- Carries a robot's electrics, so that they are wired on the bench and lowered into the hull as one unit.
- Datum: the centre of four M4 posts, 156 mm apart lengthwise and 280 mm across. Their tops stand 6 mm above the hull's aluminium floor.
- Way in from above: 90 mm ahead of the datum, 98 mm behind it and 151 mm to each side.
- Units, with the pitch of their two M4 lug screws: three motor drivers 96 × 60 (86), distribution block 96 × 28 (86), contactor 68 × 32 (58), main fuse 68 × 22 (58), control fuse 56 × 16 (46), receiver 60 × 30 (50).
- Controller board: 90 × 110, M3 holes at 80 × 100.
- The drivers' heat must reach the floor. The motors lie ahead; the battery lies behind.
- All units are changed from above. 200 a year.

Nothing can be reached from below once the tray is in, so every unit screws into nuts or standoffs pressed into the sheet. This needs only round holes: sixteen of 5.4 mm for M4 nuts and four of 4.2 mm for the board's standoffs.

The tray is flat 2 mm 5052, laser-cut. Aluminium spreads the drivers' heat, and the flat underside takes gap pads that lead it into the floor. The nuts stand 2 mm below the sheet, which fits the 6 mm space.

At 176 × 296 mm it passes the opening with 2 mm to spare in front and 3 mm at each side. The corners have R6.

The three drivers stand in the front row, on the side of the motors they feed. The board lies behind the left one. Contactor, fuses and distribution block share the right rear, so the thick leads stay short, and the receiver sits beside them. The four post holes are 5.5 mm for M4, which forgives posts that are slightly out.

CAD program (CadQuery, mm):

```python
"""Electronics tray. x is forward and y to the left; the origin lies 172 mm ahead of the centre of the four posts, level with their tops."""

import cadquery as cq

SHEET = 2
CLEAR = {3: 3.4, 4: 4.5, 5: 5.5, 6: 6.6}  # ISO 273
CLINCH = {3: (4.2, 6.3, 1.5), 4: (5.4, 7.9, 2), 5: (6.4, 8.7, 2), 6: (8.7, 11, 4)}  # shank, body, height
STANDOFF_D, STANDOFF_H = {3: 4.2, 4: 7.1}, 8
FLOOR_Z = 24
TRAY_X, TRAY_SIZE, TRAY_Z = -172, (176, 296), FLOOR_Z + STANDOFF_H
TRAY_TOP = TRAY_Z + SHEET
TRAY_POSTS = [(TRAY_X + x, y) for x in (-78, 78) for y in (-140, 140)]
DRIVERS, DRIVER_SIZE = [(-115, 84, 90), (-115, -84, 90), (-134, 0, 0)], (96, 60, 28)
CONTACTOR_AT, CONTACTOR_SIZE = (-218, -112, 0), (68, 32, 40)
FUSE_AT, FUSE_SIZE = (-218, -68, 0), (68, 22, 20)
CONTROL_FUSE_AT, CONTROL_FUSE_SIZE = (-218, -42, 0), (56, 16, 18)
BUS_AT, BUS_SIZE = (-164, -84, 90), (96, 28, 20)
RECEIVER_AT, RECEIVER_SIZE = (-222, -12, 0), (60, 30, 14)
EAR = 11
BOARD_AT = (-198, 88)
BOARD_HOLES = [(x, y) for x in (-40, 40) for y in (-50, 50)]


def on_tray(x, y, turn):
    return cq.Location((x, y, TRAY_TOP), (0, 0, 1), turn)


def ears(size):
    return [(way * (size[0] - EAR + 1) / 2, 0, 0) for way in (-1, 1)]


UNITS = [*[(at, DRIVER_SIZE) for at in DRIVERS], (CONTACTOR_AT, CONTACTOR_SIZE), (FUSE_AT, FUSE_SIZE), (CONTROL_FUSE_AT, CONTROL_FUSE_SIZE), (BUS_AT, BUS_SIZE), (RECEIVER_AT, RECEIVER_SIZE)]
UNIT_SCREWS = [(on_tray(*at) * cq.Location(ear)).toTuple()[0][:2] for at, size in UNITS for ear in ears(size)]
BOARD_POSTS = [(BOARD_AT[0] + x, BOARD_AT[1] + y) for x, y in BOARD_HOLES]


def make_electronics_tray():
    return (
        cq.Workplane("XY")
        .center(TRAY_X, 0)
        .box(*TRAY_SIZE, SHEET, centered=(True, True, False))
        .edges("|Z")
        .fillet(6)
        .faces(">Z")
        .workplane(origin=(0, 0, 0))
        .pushPoints(TRAY_POSTS)
        .hole(CLEAR[5])
        .faces(">Z")
        .workplane(origin=(0, 0, 0))
        .pushPoints(UNIT_SCREWS)
        .hole(CLINCH[4][0])
        .faces(">Z")
        .workplane(origin=(0, 0, 0))
        .pushPoints(BOARD_POSTS)
        .hole(STANDOFF_D[3])
    )


result = make_electronics_tray()
```
